A horizontal bar carries a probe block out from an upright stand over a beaker. The block has an M6 hole, threaded 13 mm deep and drilled to 15 mm, in a flat end face 33 mm from the probe's axis; the bar must seat square on that face and stay put. At the other end it slides through a clamp 20 mm wide with an 8.2 mm bore, and the probe must reach up to 200 mm from the clamp's centre. Allow for a 10 N knock down on the probe at full reach. Vapour, water and ethanol surround it. Yearly quantity: 10,000.

Bright 8 mm bar in stainless steel 303 slides in the clamp as it comes, so only the ends are turned. A length of 220 mm puts the probe 243 mm from the clamp's centre with the clamp still fully filled, which leaves room for wide dishes.

One end has an M6 thread reaching 11 mm from the shoulder, so the shoulder seats on the block before the thread runs out of depth. Between them is a relief 2.5 mm wide and 4.2 mm in diameter, below the thread's root. The threading tool runs out there, and the shoulder meets the block cleanly.

The relief is the weakest place at the block: 10 N × 33 mm / 7.3 mm³ = 45 MPa. At the clamp the full bar sees 10 × 233 / 50.3 = 46 MPa. Both are far below yield. Thread locker keeps the joint from unscrewing.

CAD program (FreeCAD, mm):

```python
"""Arm. A bright bar standing on its shoulder, with a threaded end and a relief below it."""

import FreeCAD as App
import Part
from FreeCAD import Vector

EDGE_BREAK = 0.4
ARM_D, ARM_L, ARM_THREAD = 8, 220, (6, 11)
RELIEF = (0.9, 2.5)

m, reach = ARM_THREAD
bar = Part.makeCylinder(ARM_D / 2, ARM_L)
top = [e for e in bar.Edges if abs(e.CenterOfMass.z - ARM_L) < 0.01]
bar = bar.makeChamfer(EDGE_BREAK, top)

relief = Part.makeCylinder(m / 2 - RELIEF[0], RELIEF[1], Vector(0, 0, -RELIEF[1]))
thread = Part.makeCylinder(m / 2, reach - RELIEF[1], Vector(0, 0, -reach))
bar = bar.multiFuse([relief, thread]).removeSplitter()
end = [e for e in bar.Edges if abs(e.CenterOfMass.z + reach) < 0.01]
bar = bar.makeChamfer(RELIEF[0], end)

result = bar
Part.show(result)
```
